Three hundred a year are needed of a stand that holds one end of a drone's 0.5 kg receiver box above the deck. With the datum on the deck at the middle of the stand, M3 screws come up through the deck at y = ±14, and M3 screws come down from the box at y = ±19, where the box has pockets 9.4 x 8.4 mm that seat 46 mm above the deck. Cables already fitted with plugs must pass through the stand between the two pairs of screws, and be laid in from above before the box is on; an upper plate's edge passes 5.4 mm from the screws' plane on one side.

Plugged cables can't be threaded through a closed frame, so the stand is a U: a 9 mm bar on the deck and two posts, open at the top until the box closes it. The opening is 30 mm wide.

I print it in PETG, lying on its side. The layers then run up the posts and round into the bar; printed upright, a sideways knock would peel the layers apart at the foot of a post.

The posts are 9 x 8 mm, which fits the box's pockets with 0.4 mm of play and clears the upper plate by 0.9 mm. Their tops have a small lead-in. Each post takes a brass M3 insert in a 4 mm hole 7 deep, with 2 mm of plastic at its thinnest side. The bar takes two more from below, in holes 6 mm deep.

CAD program (FreeCAD, mm):

```python
"""Riser. It is screwed to the lower plate before the wiring, and the leads are laid in through its open top."""

import FreeCAD as App
import Part
from FreeCAD import Vector

SIDES = (1, -1)
INSERT_HOLE = 6
LEAD_IN = 0.4
RISER_Y = 19
RISER_POST = (9, 8)
RISER_H = 46
RISER_BAR = 9
RISER_SCREW_Y = 14

half = RISER_Y + RISER_POST[1] / 2
inner = half - RISER_POST[1]

riser = Part.makeBox(RISER_POST[0], 2 * half, RISER_H, Vector(-RISER_POST[0] / 2, -half, 0))
slot = Part.makeBox(RISER_POST[0], 2 * inner, RISER_H, Vector(-RISER_POST[0] / 2, -inner, RISER_BAR))
slot_corners = [e for e in slot.Edges
                if abs(e.CenterOfMass.z - RISER_BAR) < 0.01 and abs(e.CenterOfMass.y) > inner - 0.01]
riser = riser.cut(slot.makeFillet(2, slot_corners))

top_edges = [e for e in riser.Edges if e.CenterOfMass.z > RISER_H - 0.01]
riser = riser.makeChamfer(LEAD_IN, top_edges)

holes = [Part.makeCylinder(4 / 2, INSERT_HOLE + 1, Vector(0, s * RISER_Y, RISER_H - INSERT_HOLE - 1)) for s in SIDES]
holes += [Part.makeCylinder(4 / 2, INSERT_HOLE, Vector(0, s * RISER_SCREW_Y, 0)) for s in SIDES]
riser = riser.cut(holes)

result = riser
Part.show(result)
```
